- Seats an upright post against the side wall of a tube mixer's housing, so that a U-bolt can clamp it without pulling it out of place.
- Positions in mm from the post's axis. The post is stainless steel, 22 across.
- The wall's inner face stands at 15. A shim of 0 to 1, normally 0.5, goes between wall and saddle to take up the housing's width.
- The U-bolt has 6 mm legs, 14.5 to either side of the axis, running level through the wall.
- The post's top sways in a circle, which loads the clamp with up to 46 x 264 / 73 = 166 N in any level direction.
- The housing's deck lies 13.5 above the legs' centre line.
- Two per machine, so 2,400 a year.

Between the post and the wall there is a gap of 15 - 11 = 4 mm. Without a solid seat there, the U-bolt would draw the post over to the wall and bend it.

The saddle is a 44 x 10 mm block with an 11 mm radius cradle, laser cut from 12 mm aluminium plate. Its profile lies in the plane of the plate, so the cut makes the cradle and no curved face has to be milled. Aluminium is softer than a steel post and does not score it.

Behind the post 3.5 mm of metal remains, which with the normal 0.5 mm shim fills the gap. The cradle is 6.5 mm deep and wraps about 130 degrees of the post, so it also holds against sway along the wall.

Two 6.6 mm holes are cross drilled in a jig for the U-bolt's legs, 29 mm apart. The legs keep the saddle at its height. Tumbling takes off the burrs.

The part in build123d (millimetres):

```python
"""Saddle."""

from build123d import *

SIDES = (1, -1)
SHEET = 1.5
CASE_W = 384
POST_D = 22
POST_SPAN = 351
POST_X = POST_SPAN / 2
U_BOLT_R = 14.5
SHIM_T = 0.5  # behind each saddle; picked from 0 to 1 for the housing's measured width, so that the saddles stand at the posts' span
SADDLE_D, SADDLE_W, SADDLE_T, SADDLE_BACK = 10, 44, 12, CASE_W / 2 - SHEET - SHIM_T - POST_X

with BuildPart() as saddle:  # about the post's axis; its back faces the side wall
    with BuildSketch():
        with Locations((SADDLE_BACK - SADDLE_D / 2, 0)):
            RectangleRounded(SADDLE_D, SADDLE_W, 1)
        Circle(POST_D / 2, mode=Mode.SUBTRACT)
    extrude(amount=SADDLE_T)
    with Locations(*[Location((SADDLE_BACK, s * U_BOLT_R, SADDLE_T / 2), (0, 90, 0)) for s in SIDES]):
        Hole(3.3)

result = saddle.part
```
